A small drone's motor must be held in a plastic cup without glue, and its vibration kept from the camera. This part fills the space between them.

Heights in mm from the seat in the cup:

- Motor can: 8.5 diameter, lower end at 0.6. Below it a 6.0 end cap reaches to -0.4 and must stay free.
- Cup bore: 10.0 at the seat, 10.2 at 8.9, then flaring to the mouth at 9.4. The seat is a ledge with a 7.6 hole in it.
- The part goes on the motor first; both are then pushed into the cup from above.
- Motor torque: up to 1.9 mN m. Lift: 0.31 N. Speed: 17,200 to 22,000 rpm.
- Pulling off a propeller loads the motor upward with about 18 N.
- 0 to 40 °C.
- Quantity: 200,000 a year, four to a drone.

Silicone stays soft over the whole temperature range, and a shut press mould makes the sleeve in one step.

A plain tube that filled the gap would have nowhere to go when squeezed, because rubber hardly changes its volume. So the wall is only 0.5 mm thick and carries 16 ribs, 0.55 mm wide, which measure 10.5 mm across. Between can and cup there is 0.75 to 0.85 mm, and at a rib the free sleeve is 1.1 mm thick. The ribs are squeezed by about a quarter to a third and bulge into the spaces between them.

The 8.3 mm bore stretches over the 8.5 mm can. Torque asks for only 1.9/4.25 = 0.45 N at the can's surface. The 18 N pull is the harder case and is to be tested.

A 0.6 mm lip under the can draws the sleeve in with the motor, and its 6.6 mm hole clears the end cap. The foot tapers to 9.7 mm to enter the cup.

CAD program (CadQuery, mm):

```python
"""Motor sleeve."""

import cadquery as cq

CAN_D = 8.5
SLEEVE_BORE, SLEEVE_D, SLEEVE_H, SLEEVE_RIBS, SLEEVE_RIB_W, SLEEVE_OVER_RIBS = 8.3, 9.3, 9.1, 16, 0.55, 10.5  # it fills 80% of the gap
SLEEVE_LIP, SLEEVE_LIP_BORE, SLEEVE_FOOT_D, SLEEVE_LEAD = 0.6, 6.6, 9.7, 0.6


def turned(*rows):
    """A round solid standing at the origin, from rows of (diameter, z)."""
    profile = [(0, rows[0][1]), *((d / 2, z) for d, z in rows), (0, rows[-1][1])]
    return cq.Workplane("XZ").polyline(profile).close().revolve(360, (0, 0, 0), (0, 1, 0))


ribs = (
    cq.Workplane("XY")
    .polarArray(SLEEVE_D / 2, 0, 360, SLEEVE_RIBS)
    .slot2D(SLEEVE_OVER_RIBS - SLEEVE_D, SLEEVE_RIB_W)
    .extrude(SLEEVE_H)
)
sleeve = cq.Workplane("XY").circle(SLEEVE_D / 2).extrude(SLEEVE_H).union(ribs)
# The lip grips the cup all round, below the can, where the rubber is free to give inward
sleeve = sleeve.union(cq.Workplane("XY").circle(SLEEVE_OVER_RIBS / 2 - 0.1).extrude(SLEEVE_LIP))
# The foot tapers, to enter the cup, and the bore widens at its mouth, for the can
sleeve = sleeve.intersect(
    turned((SLEEVE_FOOT_D, 0), (SLEEVE_OVER_RIBS + 0.1, SLEEVE_LEAD), (SLEEVE_OVER_RIBS + 0.1, SLEEVE_H))
)
sleeve = sleeve.cut(
    turned((SLEEVE_LIP_BORE, 0), (SLEEVE_LIP_BORE, SLEEVE_LIP), (SLEEVE_BORE, SLEEVE_LIP), (SLEEVE_BORE, SLEEVE_H - 0.4),
           (CAN_D + 0.2, SLEEVE_H))
)

result = sleeve
```
